At the top of a mister's pump barrel, something must guide the plunger's rod and keep the plunger in. Heights are from the barrel's top face, up positive. The barrel is PC-ABS, 13.6 mm outside. Its mouth is 10.5 mm across, narrows to 10.3 mm at -12 mm, then cones in to the 9.5 mm cylinder at -14 mm. The rod is 6.0 mm across, and its 8.2 mm collar must stop at -12.6 mm with 5.2 N of spring behind it. An off-axis thumb presses the rod sideways on the guide with about 30 N. The rod's other guide is the piston, at -18 mm. At full press the button comes down to 11.7 mm. Air must pass in and out as the piston moves. The top is in plain view. The yearly need is 200,000, fitted against the spring.

PC-ABS matches the barrel, so the bush can be ultrasonically welded while the horn holds it down against the spring. A band 10.7 mm across and 1.5 mm long, 0.2 mm over the mouth, melts to make the joint. Below it the body has 0.07 mm of play.

The lower end reaches -12.6 mm, where its face stops the collar. The bore is 6.2 mm at the top and widens downward with the core's draft. The tight end is therefore the one furthest from the piston, 21 mm away, which limits the rod's tilt. The 0.2 mm of play also lets the barrel breathe.

A flange 13.1 mm across and 1.2 mm thick covers the barrel's mouth, and a small dome rises to 3 mm, well clear of the button. The mould is open-and-shut, parted at the flange. Visible faces are black-chromed; the weld band stays bare.

The part in FreeCAD (millimetres):

```python
"""Bush."""

from math import radians, sqrt, tan
import FreeCAD as App
import Part
from FreeCAD import Vector

DRAFT_ANGLE = 0.6
DRAFT = tan(radians(DRAFT_ANGLE))
PLAY = 0.1  # on diameter, between the nominal sizes of mouth and body
EDGE = 0.4  # lead-ins and broken edges
BARREL_TOP = 38
STROKE = 25.5
CORED_BORE = 9.4  # the barrel's cylinder as moulded, before it is reamed to 9.5
SEAT_D = 10.5
LEAD_IN = 2
FLOOR = 1.3
BARREL_FOOT = -31
STUB_L = 3
STOP_T = 1.4
PISTON_WEB = 1.2
SPRING_PRESSED = 24
BUSH_D, BUSH_FLANGE, BUSH_DOME_D, BUSH_TOP_D, BUSH_ROUND, BUSH_H = 13.1, 1.2, 10.4, 7, 2.4, 3
BUSH_BORE, SHEAR, SHEAR_L = 6.2, 0.2, 1.5
SPRING_Z = BARREL_FOOT + FLOOR
SPRING_L = SPRING_PRESSED + STROKE
PISTON_Z = SPRING_Z + SPRING_L
PLUNGER_Z = PISTON_Z + PISTON_WEB
BUSH_END = PLUNGER_Z + STUB_L + STOP_T


def wall(d, start, end, way=-1):
    """The two ends of a drafted round wall, d across at start, that narrows (-1) or widens (1) toward end."""
    return [(d / 2, start), (d / 2 + way * DRAFT * abs(end - start), end)]


flange, end = BUSH_D / 2, BUSH_END - BARREL_TOP
points = [Vector(x, 0, z) for x, z in [
    (BUSH_TOP_D / 2, BUSH_H),
    *wall(BUSH_BORE, BUSH_H, end, 1),
    (CORED_BORE / 2 - EDGE / 2, end),
    *wall(SEAT_D - PLAY, -SHEAR_L - EDGE, end + LEAD_IN)[::-1],
    ((SEAT_D + SHEAR) / 2, -SHEAR_L),
    ((SEAT_D + SHEAR) / 2, 0),  # the band that melts into the barrel's mouth
    (flange - EDGE, 0),
    *wall(BUSH_D, EDGE, BUSH_FLANGE),
    (BUSH_DOME_D / 2, BUSH_FLANGE),
]]

# dome
rim, top = points[-1], points[0]
chord = top - rim
sagitta = BUSH_ROUND - sqrt(BUSH_ROUND**2 - (chord.Length / 2) ** 2)
outward = Vector(chord.z, 0, -chord.x).normalize()
dome = Part.Arc(rim, (rim + top) * 0.5 + outward * sagitta, top).toShape()

profile = Part.Face(Part.Wire(Part.makePolygon(points).Edges + [dome]))
bush = profile.revolve(Vector(0, 0, 0), Vector(0, 0, 1), 360)

result = bush
Part.show(result)
```
